Brings 250 A mean from a clamped semiconductor stack up to an M8 terminal on a module's cover. Datum: stack axis, at the top of its cathode disc.
- Cathode disc 26 mm across, pressed with 6 kN; heat and current cross this face. A gate contact, 4.8 mm across, comes down the axis.
- Earthed M4 clamp screws at (±12.5, ±15.5), heads 7 mm across, tops at z = 20.5.
- Up to 2200 V between strap and clamp. A silicone sleeve, 0.5 mm thick, is stretched over the upright tab and covers the riser from z = 5.8 to 24.6.
- Housing ribs up to z = 5.6: a slot 15.4 wide at y = 17.5 to 20.7, and one 5.4 wide at y = -17.5 to -20.7.
- Cover at z = 30.1 to 33.1, slot 18.5 x 3.1 mm, centred at (1, 19.25). It goes on after the stack is clamped.
- Terminal face at z = 36.6, hole for M8 at (1, 0), over a loose nut that is dropped in from above. Seat at z = 34.1.
- 20,000 a year.

Cover and nut both go on from above after clamping, so the terminal can't be flat from the start. The strap is blanked from 2.5 mm copper and bent up once; its tab is folded over on the module. The edge narrows from 18 to 16.5 mm at the fold, so that it bends there.

A 26 mm paddle covers the whole cathode disc, with a 6.5 mm hole for the gate contact. Its underside is lapped by 0.05 mm after bending, since the bend can pull it out of flat. The copper is nickel plated.

The riser is 15 mm wide to pass between the screw heads, and widens to 18 above them. In half sine waves, 250 A mean is 393 A rms, so its 37.5 mm² carries 10.5 A/mm²; over about 65 mm that is some 6 W with the copper at 100 °C.

A 5 mm toe opposite the riser drops between the second pair of ribs, so the strap can't turn. The inside bend radius is 2 mm, and the terminal hole 9 mm.

CAD program (CadQuery, mm):

```python
"""Strap. Terminals 2 and 3. The tab stands upright until cover and nut are on, and is then folded at its neck.

Drawn folded. z = 0 is the paddle's underside before lapping, 0.05 below the top of the cathode disc.
TERMINAL_Z, FOLD_Z, SHOULDER_Z and the other levels named _Z count from the module's underside.
"""

import cadquery as cq

BASE_T = 8
PEDESTAL_H = 1.5
STACK_X = 16.5
CERAMIC_T = 1
LAP = 0.05
CATHODE_D = 26
DISC_T = 1
SILICON_T = 0.5
COPPER_T, BEND_R, BOLT_HOLE = 2.5, 2, 9
TERMINAL_X, TERMINAL_Z, STRAP_W, STRAP_END, STRAP_CORNER = 17.5, 52, 18, 13, 1.5
RISER_Y, FOLD_W, FOLD_Y, FOLD_Z = 18, 16.5, 15, 47
RISER_W = 15
SHOULDER_Z = 40
SHOULDER_H = 4
TOE_W = 5
CONTACT_HOLE = 6.5
CERAMIC_Z = BASE_T + PEDESTAL_H
LINK_Z = CERAMIC_Z + CERAMIC_T - LAP
ANODE_Z = LINK_Z + COPPER_T - LAP
SILICON_Z = ANODE_Z + DISC_T
CATHODE_Z = SILICON_Z + SILICON_T
PADDLE_Z = CATHODE_Z + DISC_T - LAP
STRAP_Z = TERMINAL_Z - COPPER_T
TAB_OFFSET = TERMINAL_X - STACK_X
NECK_SLOPE = (STRAP_W - FOLD_W) / 2


def make_paddle():
    # The strap's paddle, up to its bend; the toe locates it, and the hole passes the contact cup
    front, toe = RISER_Y - BEND_R, RISER_Y + COPPER_T
    return (
        cq.Workplane("XY").circle(CATHODE_D / 2).extrude(COPPER_T)
        .union(cq.Workplane("XY").center(0, front / 2).rect(RISER_W, front).extrude(COPPER_T))
        .union(cq.Workplane("XY").center(0, -toe / 2).rect(TOE_W, toe).extrude(COPPER_T))
        .edges("|Z").filter(lambda e: 1 < abs(e.Center().y) < CATHODE_D / 2).fillet(BEND_R)
        .edges("|Z").edges("<Y").fillet(STRAP_CORNER)
        .faces(">Z").workplane(origin=(0, 0, 0)).hole(CONTACT_HOLE)
    )


def make_riser():
    # The strap's riser, y upward from the paddle's underside; narrow between the clamp screws
    foot, shoulder, neck = COPPER_T + BEND_R, SHOULDER_Z - PADDLE_Z, FOLD_Z - PADDLE_Z
    rows = [(0, RISER_W, foot), (0, RISER_W, shoulder), (TAB_OFFSET, STRAP_W, shoulder + SHOULDER_H),
            (TAB_OFFSET, STRAP_W, neck - NECK_SLOPE), (TAB_OFFSET, FOLD_W, neck)]
    points = [(x + w / 2, y) for x, w, y in rows] + [(x - w / 2, y) for x, w, y in rows[::-1]]
    return (
        cq.Workplane("XZ", origin=(0, RISER_Y + COPPER_T, 0))
        .polyline(points).close().extrude(COPPER_T)
    )


def make_tab(z):
    """The strap's tab about its hole, with the neck toward +y."""
    return (
        cq.Workplane("XY", origin=(TAB_OFFSET, 0, z))
        .center(0, (FOLD_Y - STRAP_END) / 2)
        .rect(STRAP_W, FOLD_Y + STRAP_END).extrude(COPPER_T)
        .edges("|Z").edges(">Y").chamfer(NECK_SLOPE)
        .edges("|Z").edges("<Y").fillet(STRAP_CORNER)
        .faces(">Z").workplane(origin=(TAB_OFFSET, 0, 0)).hole(BOLT_HOLE)
    )


mid, riser, top = COPPER_T / 2, RISER_Y + COPPER_T / 2, STRAP_Z - PADDLE_Z
bend = BEND_R + COPPER_T / 2

foot_start = RISER_Y - BEND_R - 1
foot_path = (
    cq.Workplane("YZ")
    .moveTo(foot_start, mid)
    .lineTo(riser - bend, mid)
    .tangentArcPoint((riser, mid + bend), relative=False)
    .lineTo(riser, COPPER_T + BEND_R + 1)
)
foot_bend = (
    cq.Workplane("XZ", origin=(0, foot_start, mid))
    .rect(RISER_W, COPPER_T).sweep(foot_path)
)

neck_start = FOLD_Z - PADDLE_Z
neck_path = (
    cq.Workplane("YZ", origin=(TAB_OFFSET, 0, 0))
    .moveTo(riser, neck_start)
    .lineTo(riser, top + mid - bend)
    .tangentArcPoint((riser - bend, top + mid), relative=False)
    .lineTo(FOLD_Y, top + mid)
)
neck_bend = (
    cq.Workplane("XY", origin=(TAB_OFFSET, riser, neck_start))
    .rect(FOLD_W, COPPER_T).sweep(neck_path)
)

strap = (
    make_paddle()
    .union(foot_bend)
    .union(make_riser())
    .union(neck_bend)
    .union(make_tab(top))
)
# the face on the cathode disc is lapped flat after bending
strap = strap.cut(cq.Workplane("XY").rect(2 * CATHODE_D, 2 * CATHODE_D).extrude(LAP))

result = strap
```
